The parts washer's loose work shelf needs a support along each long wall of the tank. The walls are flat, 1.2 mm steel, 513.6 mm apart, and could do with stiffening. The shelf is 472 mm wide and 700 mm long and stands on its turned-down edges, 159 mm above the tank floor. It can slide sideways until it touches a wall.

Measured along the tank from its middle, a folding lid stay begins 484 mm towards one end. At the other end a filter cover has its face at 439 mm and is lifted out past the shelf. Keep the shelf 50 mm clear of the stay, and off the filter.

One support may carry the full 400 N. It sits in solvent or water-based cleaner. We need 8,000 a year, two per washer.

The support has to hold the shelf up wherever it slides, and stop it lengthwise. An angle of 1.5 mm DC01 does both and stiffens the wall. At 8,000 a year it is stamped, then powder coated after spot welding. The powder can't reach into the lap on the wall, which lies in the cleaner, so the lap gets a weld-through sealer before it is welded.

The shelf has 41.6 mm of sideways play, so the top flange is 50 mm wide and 8 mm of it is still under the far edge. With 400 N spread along the shelf's 700 mm edge at that lever, the flange sees about 60 MPa. The other flange runs 30 mm down the wall for the welds.

Both ends turn up 10 mm, with 860 mm between them. That stops the shelf at 430 mm from the middle, 54 mm short of the stay and 9 mm short of the filter. The piece is symmetrical, so one shape serves both walls.

CAD program (OpenSCAD, mm):

```openscad
// Ledge. Its turned-up ends keep the work shelf from under the stay.
// Drawn upside down: the shelf stands on the face at z = 0, the wall is at y = 0,
// and in the tank the leg points down and the end stops up.

$fn = 96;

LEG_T = 1.5;
LEDGE_L = 860;
LEDGE_W = 50;
LEDGE_H = 30;
LEDGE_STOP = 10;

a = LEDGE_L / 2;
bend = 2 * LEG_T;  // outside radius of a bend, the inside one is LEG_T

// Points of a quarter turn about c, from one angle to the other.
function arc(c, r, from, to) =
    let (steps = $fn / 4)
    [for (i = [0 : steps]) let (w = from + (to - from) * i / steps) c + r * [cos(w), sin(w)]];

// The ledge and its upright leg, seen along x.
module leg_section() {
    c = [bend, bend];
    polygon(concat(
        [[0, LEDGE_H]],
        arc(c, bend, 180, 270),
        [[LEDGE_W, 0], [LEDGE_W, LEG_T]],
        arc(c, LEG_T, 270, 180),
        [[LEG_T, LEDGE_H]]
    ));
}

// The ledge and its two end stops, seen along y.
module stop_section() {
    left = [-a + LEG_T, -LEG_T];
    right = [a - LEG_T, -LEG_T];
    polygon(concat(
        [[-a, -LEDGE_STOP]],
        arc(left, LEG_T, 180, 90),
        arc(right, LEG_T, 90, 0),
        [[a, -LEDGE_STOP], [a + LEG_T, -LEDGE_STOP]],
        arc(right, bend, 0, 90),
        arc(left, bend, 90, 180),
        [[-a - LEG_T, -LEDGE_STOP]]
    ));
}

union() {
    rotate([90, 0, 90])
        linear_extrude(height = LEDGE_L - bend, center = true)
            leg_section();
    translate([0, LEDGE_W / 2 + bend, 0])
        rotate([90, 0, 0])
            linear_extrude(height = LEDGE_W - 2 * bend, center = true)
                stop_section();
}
```
